- Flat stiffener high inside a thin-walled nylon deckhouse. It holds the walls in shape and steadies a bar that carries two hinged wings.
- Datum: centre line, and the axis of the legs below; aft is positive. The outer wall's corners at this level: (±10.7, -79.6), (±54.4, -44.8), (±75.7, 48.7), (±55.2, 120).
- Four pads on the walls reach 3.2 mm in from that outline. A ledge above the part reaches 7.5 mm in.
- The bar lies under it at 58 mm aft: 16 mm wide beyond 42 mm from the centre line, with M2.5 threads at ±52 mm.
- A 74 x 78 mm instrument box with 3.5 mm corner radii, centred on the datum, must pass down through it. So must its two ears, 8 mm wide with round ends: one reaches 47 mm forward, 20 mm right of the centre line, the other 47 mm aft, 20 mm left of it.
- A shove on a wing puts up to 180 N fore and aft on the near wall where the bar passes, and 130 N on the far one.
- Damp air. One a year.

I read this as a ring: stiff at the walls, open in the middle. It is laser-cut from 3 mm plywood, which is light, bonds well to nylon and needs no tool for a single piece. Its cut edges need varnish against damp.

The outline stands 3.5 mm inside the wall's outer face. That leaves 0.3 mm to the pads, which centre it, and 4 mm of overlap under the ledge for the bond.

The ring is 10.5 mm wide. The box then passes with almost 3 mm to spare at its forward corners, the tightest place.

On each side a pad 24 mm wide runs in to 39 mm from the centre line. It covers the full-width end of the bar, so epoxy has a broad face on which to share the shove between bar and walls. A 2.9 mm hole at ±52 mm lets an M2.5 screw hold the bar while the epoxy sets.

CAD program (CadQuery, mm):

```python
"""Upper former."""

import cadquery as cq

SIDES = (1, -1)  # right, left
CLEAR = {2.5: 2.9, 3: 3.4, 4: 4.5, 5: 5.5, 10: 10.5}
KNUCKLE_Z = 1789
DECK_Z = 1890
STEM, CHINE, BEAM, TRANSOM = (12, -104), (61, -65), (85, 40), (62, 120)
TOP_SCALE = 0.865
OUTLINE = (STEM, CHINE, BEAM, TRANSOM)
FORMER_T = 3
FORMER_INSET = 3.5
FORMER_RIM = 14
HINGE_X = 88
HINGE_Y = 58
RAIL_Z = 1869
BRACKET_LENGTH = 46
BRACKET_SCREW = 36
PAD_WIDTH = 24
LUG_T = 3
BRACKET_TOPS = (1783, RAIL_Z - LUG_T / 2)
MIDDLE_Z, UPPER_Z = BRACKET_TOPS  # the deckhouse has two such bars, one above the other, and a former lies on each


def plan(half, inset):
    """The whole outline from its right half, drawn in by inset."""
    points = [*half, *((-x, y) for x, y in reversed(half))]
    return cq.Workplane("XY").polyline(points).close().offset2D(-inset, "intersection")


def outline_at(z):
    factor = 1 - (1 - TOP_SCALE) * max(z - KNUCKLE_Z, 0) / (DECK_Z - KNUCKLE_Z)
    return [(x * factor, TRANSOM[1] + (y - TRANSOM[1]) * factor) for x, y in OUTLINE]


def wing_former(z):
    """A ring with a pad on each side, to which the wing bracket is bonded."""
    reach = HINGE_X - BRACKET_LENGTH - FORMER_T
    pads = (
        cq.Workplane("XY")
        .pushPoints([(s * (reach + BRACKET_LENGTH / 2), HINGE_Y) for s in SIDES])
        .box(BRACKET_LENGTH, PAD_WIDTH, FORMER_T, centered=(True, True, False))
        .edges("|Z")
        .fillet(FORMER_T)
    )
    opening = plan(outline_at(z), FORMER_RIM).extrude(FORMER_T).cut(pads)
    return (
        plan(outline_at(z), FORMER_INSET)
        .extrude(FORMER_T)
        .cut(opening)
        .pushPoints([(s * (HINGE_X - BRACKET_SCREW), HINGE_Y) for s in SIDES])
        .circle(CLEAR[2.5] / 2)
        .cutBlind(FORMER_T)
    )


result = wing_former(UPPER_Z + FORMER_T)
```
